- Job: close a gearbox's spur chamber and carry the feed motor.
- Datum: the housing's axis and its end face. Angles are seen from the motor.
- Housing: bore 92 mm, end face 128 mm across, four M6 threads on radius 56 mm at 45°, 135°, 225° and 315°. The spur wheel's room, 62 mm across, opens through the same face and runs into the bore. Its middle is 6.2 mm to the right of the axis and 26 mm above it, so it leaves about 6 mm of the face outside it.
- A clamp ring of 128 mm bore sits around the housing right behind that face. The gearbox must not slide out of it.
- Motor: axis 18 mm to the left of the housing's, which sets the gear mesh. Pilot 40 mm across and 3 mm long, body 93 mm across. Its two M5 through bolts stand on radius 33 mm about its own axis, at 135° and 315°, and reach 7 mm past its face.
- The motor weighs 4.2 kg, is 136 mm long and gives 0.53 N m.
- Grease inside, flux dust outside.
- 60 needed each year.

With 4.2 kg overhung about 68 mm, the load is only 2.8 N m, so position matters more than strength. I turn a disc of 6061-T6, 8 mm thick, then bore the motor's seat and drill the holes on the mill.

A 2 mm spigot of 91.9 mm centres it in the housing. The 40 mm seat goes right through, 18 mm off the middle, and sets the centre distance of the gears.

The disc is 132 mm across, 2 mm a side more than the housing's face, so its rim keeps the gearbox from sliding out of the clamp ring.

The two left-hand screws stand 45 mm from the motor's axis, under its 46.5 mm radius. They are countersunk, 0.2 mm below flush. The right-hand two stand clear of the motor and get plain holes for hexagon bolts. The 8 mm thickness also takes the 7 mm of M5 thread.

The part in CadQuery (millimetres):

```python
"""Motor flange."""

from math import cos, radians, sin
import cadquery as cq


def polar(radius, angles, middle=(0, 0)):
    return [(middle[0] + radius * cos(radians(a)), middle[1] + radius * sin(radians(a))) for a in angles]


CLEAR = {3: 3.4, 4: 4.5, 5: 5.5, 6: 6.6, 8: 9, 10: 11, 12: 13.5, 16: 17.5}
LEAD_IN = 0.5
MOTOR_X = -18
MOTOR_PILOT = 40
MOTOR_FLANGE_D, MOTOR_FLANGE_T = 132, 8
FLANGE_BOLTS, FLANGE_SCREWS = polar(56, (-45, 45)), polar(56, (135, 225))
TIE_BOLTS = polar(33, (135, -45), (MOTOR_X, 0))
CHAMBER_D = 92

spigot_r = (CHAMBER_D - 0.1) / 2
flange_r = MOTOR_FLANGE_D / 2
top = MOTOR_FLANGE_T

cover = (
    cq.Workplane("XZ")
    .polyline([
        (0, -2),
        (spigot_r - LEAD_IN, -2),
        (spigot_r, -2 + LEAD_IN),
        (spigot_r, 0),
        (flange_r, 0),
        (flange_r, top - 1),
        (flange_r - 1, top),
        (0, top),
    ])
    .close()
    .revolve(360, (0, 0, 0), (0, 1, 0))
)

cover = (
    cover.copyWorkplane(cq.Workplane("XY", origin=(0, 0, top)))
    # motor pilot seat, with its lead-in chamfer
    .pushPoints([(MOTOR_X, 0)])
    .cskHole(MOTOR_PILOT, MOTOR_PILOT + 2 * LEAD_IN, 90)
    .pushPoints(FLANGE_BOLTS)
    .hole(CLEAR[6])
    # for ISO 10642 heads, 0.2 below the face
    .pushPoints(FLANGE_SCREWS)
    .cskHole(CLEAR[6], 2.24 * 6 + 2 * 0.2, 90)
    # M5 threads, at their nominal diameter
    .pushPoints(TIE_BOLTS)
    .hole(5)
)

result = cover
```
